This part joins a hose reel's drum to its shaft at the inlet end, and carries the latch. The datum is the shaft's axis and the part's inlet-side face.

- The drum's collar round it is 304.8 mm inside; the shaft is 40 mm. Both are stainless and are welded to the part.
- The latch's toothed ring is fixed to the frame. Its collar, 45 mm across, runs on the inlet-side face round the shaft, with 0.5 mm of end float. The face must stay flat there, so the shaft's weld mustn't stand proud of it.
- The latch's pawl turns on a shoulder screw with an M10 thread, 72 mm from the axis, with a nut behind.
- The pawl's tension spring, of 0.7 mm wire, needs an anchor on the same radius, 115 to 118 mm out and 2 to 3 mm above the face. It pulls up to 7 N.
- Loads: 380 N in the plane at the pawl, half of a 500 N drum weight, and 150 N along the shaft.
- It works wet. 2,000 are needed a year.

In its own plane a plain strip is strong enough. The 150 N along the shaft is what bends it, over a 304 mm span. So I press a channel from 2.5 mm 304, 57 mm wide, with edges turned down to a depth of 9 mm. That raises its second moment of area from 74 to about 720 mm⁴, and the stress beside the shaft is about 95 MPa.

Toward the ends the edges flare and fade out. This leaves flat ends 65 mm wide, with a single curved edge to weld to the collar at 0.2 mm of gap. The shaft's hole is 40.4 mm, and the pawl screw's 10.5 mm.

The spring's anchor is a loop lanced from the strip itself, 4 mm wide and standing 4.5 mm above the face, so no extra piece has to be welded on. One press stroke turns the edges and lances the loop. Trimming and piercing come afterwards, so that forming doesn't distort the holes.

CAD program (CadQuery, mm):

```python
"""Crossbar. A pressed strip whose turned-down edges blend out into flat ends. It carries the shaft, the pawl's pivot and a lanced loop for the pawl's spring."""

from math import atan2, radians, tan
import cadquery as cq

PRESS_R = 3
CORE_D = 310
DRUM_T = 1.2
WELD_GAP = 0.2
COLLAR_D = CORE_D - 2 * (DRUM_T + WELD_GAP)
BAR_T = 2.5
BAR_W = 57
BAR_END_W = 65
BAR_DEPTH = 9
BLEND_X, BLEND_ANGLE, BLEND_R, FADE_FROM, FADE_TO = 129, 35, 12, 122, 143  # the crossbar's edges flare and fade into its flat ends
LOOP_X, LOOP_W, LOOP_H, LOOP_SPAN, LOOP_TOP = 115, 4, 4.5, 16, 4
SHAFT_D = 40
SHAFT_HOLE = SHAFT_D + 2 * WELD_GAP
PAWL_X = 72
PIVOT_HOLE = 10.5
BAR_HOLES = (0, SHAFT_HOLE), (PAWL_X, PIVOT_HOLE)


def bar_form(skin):
    """The solid under the crossbar, grown by skin. Its sides flare out past the strip's edges toward both ends."""
    side = cq.Vector(BLEND_X + (BAR_T - skin) * tan(radians(BLEND_ANGLE / 2)), BAR_W / 2 - BAR_T + skin)
    flare = cq.Vector(CORE_D / 2 + BAR_DEPTH, side.y + (CORE_D / 2 + BAR_DEPTH - side.x) * tan(radians(BLEND_ANGLE)))
    edge = [(flare.x, flare.y), (side.x, side.y), (-side.x, side.y), (-flare.x, flare.y)]
    return (
        cq.Workplane("XY", origin=(0, 0, skin - BAR_T))
        .polyline(edge + [(x, -y) for x, y in reversed(edge)])
        .close()
        .extrude(-2 * BAR_DEPTH - skin)
        .edges("|Z")
        .edges("not (<X or >X)")
        .fillet(BLEND_R - skin)
        .faces(">Z")
        .edges("not |Y")
        .fillet(PRESS_R + skin)
    )


def loop_form(skin):
    """The solid under the lanced loop, grown by skin."""
    shift = skin * tan(atan2(2 * LOOP_H, LOOP_SPAN - LOOP_TOP) / 2)
    foot, crown = (LOOP_SPAN / 2 + shift, skin - BAR_T), (LOOP_TOP / 2 + shift, skin - BAR_T + LOOP_H)
    half = [(LOOP_SPAN, -BAR_DEPTH), (LOOP_SPAN, foot[1]), foot, crown]
    return (
        cq.Workplane("YZ", origin=(LOOP_X, 0, 0))
        .polyline(half + [(-y, z) for y, z in reversed(half)])
        .close()
        .extrude(LOOP_W / 2, both=True)
        .edges("|X")
        .edges(">>Z[1]")
        .edges("not (<Y or >Y)")
        .fillet(2 * BAR_T - skin)
        .edges("|X and >Z")
        .fillet(BAR_T + skin)
    )


outline = (
    cq.Workplane("XY")
    .circle(COLLAR_D / 2 - DRUM_T - WELD_GAP)
    .extrude(BAR_DEPTH, both=True)
    .intersect(cq.Workplane("XY").box(2 * CORE_D, BAR_END_W, 2 * BAR_DEPTH))
)

fade = (
    cq.Workplane("XZ")
    .polyline([(FADE_FROM, -BAR_DEPTH), (CORE_D / 2, -BAR_DEPTH), (FADE_TO, -BAR_T)])
    .close()
    .extrude(BAR_END_W, both=True)
)

part = (
    bar_form(BAR_T)
    .union(loop_form(BAR_T))
    .cut(bar_form(0))
    .cut(loop_form(0))
    .intersect(outline)
    .cut(fade)
    .cut(fade.mirror("YZ"))
)
for x, d in BAR_HOLES:
    part = part.cut(cq.Workplane("XY", origin=(x, 0, 0)).circle(d / 2).extrude(2 * BAR_DEPTH, both=True))

result = part
```
